People near a robot should see its state from every side, so a band round the tool end has to glow with the light of LEDs on the rim of a 78 mm circuit board behind it. It stands between two 85 mm metal parts whose faces lie 9 mm apart; from each face a centring lip, 79.8 mm across, reaches 2 mm inward, and an O-ring of 1 mm cord lies in each corner between lip and face to keep out water jets. The metal parts carry the arm's loads through their own core, which leaves knocks and coolant mist for this one, at 1,000 a year.

It must pass light and survive knocks and coolant mist, so I mould it in a clear polyamide of the PA12 kind: a plain ring with a 2.5 mm wall, 8.8 mm high. Polycarbonate would pass light and survive knocks too, but it misses the need to bear coolant mist: many coolants hold amines, which crack it under steady tension, and the squeezed O-rings stretch this ring all its life.

The seals decide the inner corners. Each has a 1.25 mm chamfer, which closes the corner between lip and face to a triangle. The largest circle that fits in there is 0.87 mm, so the 1 mm cord is squeezed on three sides without a groove in the metal.

A ring exactly as high as its gap, if moulded 0.1 mm too high, would hold the metal parts off their core and take their screws' load. So this one is 8.8 ± 0.1 mm high, which leaves 0.1 to 0.3 mm of air in all. The chamfers allow for that air: with the ring midway between the faces the circle is 0.87 mm, where chamfers of 1.35 mm would let it grow to 0.93 mm and ease the squeeze.

The bore is 80.08 mm at the ends and 80 mm in the middle, so the core can part there and draw out both ways. It leaves 1 mm to the board's rim. The outside tapers from 85 to 84.8 mm for the same reason.

The part in CadQuery (millimetres):

```python
"""Light ring, moulded in a clear polyamide of the PA12 kind, which bears knocks and coolant."""

import cadquery as cq

SMALL_D, SMALL_CORD = 85, 1  # the tool end's outside, and the cord of its O-rings
LIGHT_H = 9  # the gap between the metal parts
LIGHT_AIR = 0.1  # at each face, so that the ring never takes the screws' load
LIGHT_WALL = 2.5


def chamfered(corners):
    """The corners (d, z) or (d, z, chamfer) of a half section, as points (r, z)."""
    plain, points = [cq.Vector(c[0] / 2, c[1]) for c in corners], []
    for k, corner in enumerate(corners):
        ways = [plain[k - 1], plain[(k + 1) % len(plain)]] if len(corner) > 2 else []
        points += [plain[k] + (way - plain[k]).normalized() * corner[2] for way in ways] or [plain[k]]
    return [(p.x, p.y) for p in points]


LIGHT_BORE = SMALL_D - 2 * LIGHT_WALL


def light_ring_section():
    bead, half = 1.25 * SMALL_CORD, LIGHT_H / 2  # the chamfers squeeze its O-rings
    z0, z1 = LIGHT_AIR, LIGHT_H - LIGHT_AIR
    return [(LIGHT_BORE + 0.08, z0, bead), (SMALL_D, z0), (SMALL_D - 0.2, z1), (LIGHT_BORE + 0.08, z1, bead), (LIGHT_BORE, half)]


def make_light_ring():
    return (
        cq.Workplane("XZ")
        .polyline(chamfered(light_ring_section()))
        .close()
        .revolve(360, (0, 0, 0), (0, 1, 0))
    )


result = make_light_ring()
```
